- Distance piece inside a wheel suspension: it fixes how far the spring is squeezed.
- Datum: top of the steel plate on which it stands.
- The spring's lower end is 34 mm above the datum. It must be 80 mm long when fitted. Its upper seat is on a cap, 65.2 mm above the face with which the cap rests on this piece.
- An M8 bolt runs through, tightened to 12 N m, which is about 7.5 kN.
- A rubber washer with a 12.5 mm bore lies round it at each end.
- The suspension arm swings round it, through a 17 mm hole.
- Floor dust and some damp; 800 a year.

Length is what matters: 34 + 80 - 65.2 = 48.8 mm. Screwed down hard on this sleeve, the cap always gives the spring the same preload, and the fitter has nothing to set.

A 12 mm outside diameter passes the rubber washers with 0.5 mm of play and leaves 2.5 mm all round in the arm's hole. The 9 mm bore clears the bolt. That makes a ring of 49.5 mm², on which 7.5 kN is 152 MPa, against 235 for S235. The bolt's full tightening torque would crush it, so the 12 N m is a limit to keep.

Precision tube comes with both diameters finished, so the piece is only sawn to length. Tumbling takes off the burrs that would lift the cap, and blackening is enough against damp.

CAD program (CadQuery, mm):

```python
"""Spring sleeve. Stands on the floor and passes through the carrier; its length sets the spring's preload."""

import math
import cadquery as cq

PLATE = 5
FLOOR_Z = 35
FLOOR_TOP = FLOOR_Z + PLATE
PIVOT_X, PIVOT_Z, ROCK = -155, 62, 5.5  # 5.5 degrees each way let a wheel rise or drop 15
SPRING_X = -55
SPRING_Z = 74
SPRING_SLEEVE = (9, 12)
STOP_WASHER_D = 23
STOP_WASHER_T = 4
SWING = math.radians(ROCK)
SPRING_CAP_Z = round(PIVOT_Z + (SPRING_Z - PIVOT_Z + (SPRING_X + STOP_WASHER_D / 2 - PIVOT_X) * math.sin(SWING)) / math.cos(SWING), 1) + STOP_WASHER_T  # its washer ends the rise


def ring(bore, outside, height):
    return cq.Workplane("XY").circle(outside / 2).circle(bore / 2).extrude(height)


result = ring(*SPRING_SLEEVE, SPRING_CAP_Z - FLOOR_TOP)
```
